This block closes the wall end of a camera bracket's hollow arm and leads the cable in; measured from the centre of the 85 mm round flange on the wall face (y away from the wall, z up), it completes the flange's rim in a bottom notch 35.1 mm wide, narrowing to 34.9 at y = 8.8, and enters an arm mouth at least 38.2 mm wide between z = -18.6 and 18.6, with a bulkhead at y = 28. A 5.2 mm cable comes along the wall from the -x side, rises at x = 0, y = 5.2 and bends at 17 mm radius into a bulkhead hole at z = -6, while wires out of the wall need an opening of 25 x 4 mm; two bosses with 2.3 mm pilot holes end at x = ±11, z = 13.5, y = 18.6. It hangs outdoors in sun and rain, carries no load, and 30,000 are needed a year.

The block has to fill a visible notch, house a bending cable and reach two bosses deep in the arm. I mould it in UV-stable ABS, with walls of about 2 mm, but 1.4 mm along the top of the upper part.

- It is a hollow box, 34.6 mm wide at the wall and 26 mm long, so it stops 2 mm short of the bulkhead. It widens away from the wall by 0.7 degrees a side, and everything inside opens that way, so the mould needs no slide.
- The lower part lies flush with the wall and ends in the flange's curve. The upper part steps back to y = 16.6, where a 2 mm wall lands on the bosses and takes two 2.9 mm screws through 3.2 mm holes.
- The cable slot in the rim runs from the block's -x edge to x = 1.5 and is open on its inner edge, so the cable is laid in, not threaded.
- A window of 28 x 5 mm in the stepped wall admits wires from the wall.

The part in CadQuery (millimetres):

```python
"""End block. Closes the arm toward the wall and leads the cable up from the rim."""

from math import radians, sqrt, tan
import cadquery as cq

DRAFT = 0.7
WALL = 2.2
PLAY = 0.15  # a side, between mouldings that sit in each other
FLANGE_D, FLANGE_DEPTH, FLANGE_FLOOR = 85, 11.2, 8.8
ARM_H = 42
BLOCK_W, BLOCK_TOP, BLOCK_STEP_Y, BLOCK_LENGTH, BLOCK_WALL = 34.6, 4.5, 16.6, 26, 2
BLOCK_WINDOW = (28, 5)
BLOCK_SCREW = (11, 13.5)
CABLE_SLOT_X = (-18, 1.5)
BIG_CLEAR = 3.2
ARM_TOP = ARM_H / 2
CEILING_Z = ARM_TOP - WALL


def slope(length, angle=DRAFT):
    return abs(length) * tan(radians(angle))


BLOCK_SCREWS = [(side * BLOCK_SCREW[0], BLOCK_SCREW[1]) for side in (1, -1)]


def across_arm(y):
    """The plane at y from the wall, with x to the right and z up; its normal points at the wall."""
    return cq.Workplane("XZ", origin=(0, y, 0))


def block_outline(plane, top, inset, corner=0.6):
    """Seen from the wall: the end block, whose underside completes the flange's rim."""
    side, radius, top = BLOCK_W / 2 - inset, FLANGE_D / 2 - inset, top - inset
    low = -sqrt(radius**2 - side**2)
    bend = corner * (1 - sqrt(0.5))
    return (
        plane.moveTo(-side, low)
        .threePointArc((0, -radius), (side, low))
        .lineTo(side, top - corner)
        .threePointArc((side - bend, top - bend), (side - corner, top))
        .lineTo(-side + corner, top)
        .threePointArc((-side + bend, top - bend), (-side, top - corner))
        .close()
    )


def drafted_outline(y, inset):
    """The block's outline from y to the open end, widening by the draft."""
    length = BLOCK_LENGTH - y
    spread = slope(length)
    start = block_outline(across_arm(y), BLOCK_TOP, inset)
    end = block_outline(start.workplane(offset=-length), BLOCK_TOP, inset - spread, 0.6 + spread)
    return end.loft(ruled=True, combine=False)


def drafted_box(y, width, bottom, height):
    """A rectangle from y to the open end, widening by the draft."""
    length = BLOCK_LENGTH - y
    spread = slope(length)
    return (
        across_arm(y)
        .center(0, bottom + height / 2)
        .rect(width, height)
        .workplane(offset=-length)
        .rect(width + 2 * spread, height + 2 * spread)
        .loft(ruled=True, combine=False)
    )


def block_step():
    """Seen from the side: what the flange and the arm's floor take from the end block."""
    face, floor = FLANGE_FLOOR - 0.1, -CEILING_Z + 2 * PLAY
    return (
        cq.Workplane("YZ")
        .polyline([(face, -FLANGE_D), (FLANGE_D, -FLANGE_D), (FLANGE_D, floor + slope(FLANGE_D - face, 1)), (face, floor)])
        .close()
        .extrude(BLOCK_W, both=True)
    )


def cable_slot():
    left, right = CABLE_SLOT_X
    return (
        cq.Workplane("XY", origin=(0, 0, -FLANGE_D / 2 - 1))
        .polyline([(left, BLOCK_WALL + 0.4), (right, BLOCK_WALL + 0.4), (right + 0.5, FLANGE_DEPTH), (left - 0.5, FLANGE_DEPTH)])
        .close()
        .extrude(7)
    )


block = drafted_outline(0, 0).union(
    drafted_box(BLOCK_STEP_Y, BLOCK_W + 2 * slope(BLOCK_STEP_Y), BLOCK_TOP - 1, CEILING_Z - 0.4 - BLOCK_TOP + 1)
)
# Hollow, and the step that lies on the arm's floor
block = (
    block.cut(drafted_outline(BLOCK_WALL, BLOCK_WALL))
    .cut(drafted_box(BLOCK_STEP_Y + BLOCK_WALL, BLOCK_W - 2 * BLOCK_WALL + 2 * slope(BLOCK_STEP_Y), 0, CEILING_Z - 1.8))
    .cut(block_step())
)
# Window for wiring through the wall
window = (
    cq.Workplane("XY")
    .box(BLOCK_WINDOW[0], BLOCK_WALL, BLOCK_WINDOW[1], centered=(True, False, False))
    .edges("|Y")
    .fillet(0.8)
    .translate((0, BLOCK_STEP_Y, BLOCK_TOP + 0.6))
)
block = block.cut(window)
# Cable slot and screw holes
screw_holes = across_arm(BLOCK_STEP_Y).pushPoints(BLOCK_SCREWS).circle(BIG_CLEAR / 2).extrude(-BLOCK_WALL)
block = block.cut(cable_slot()).cut(screw_holes)

result = block
```
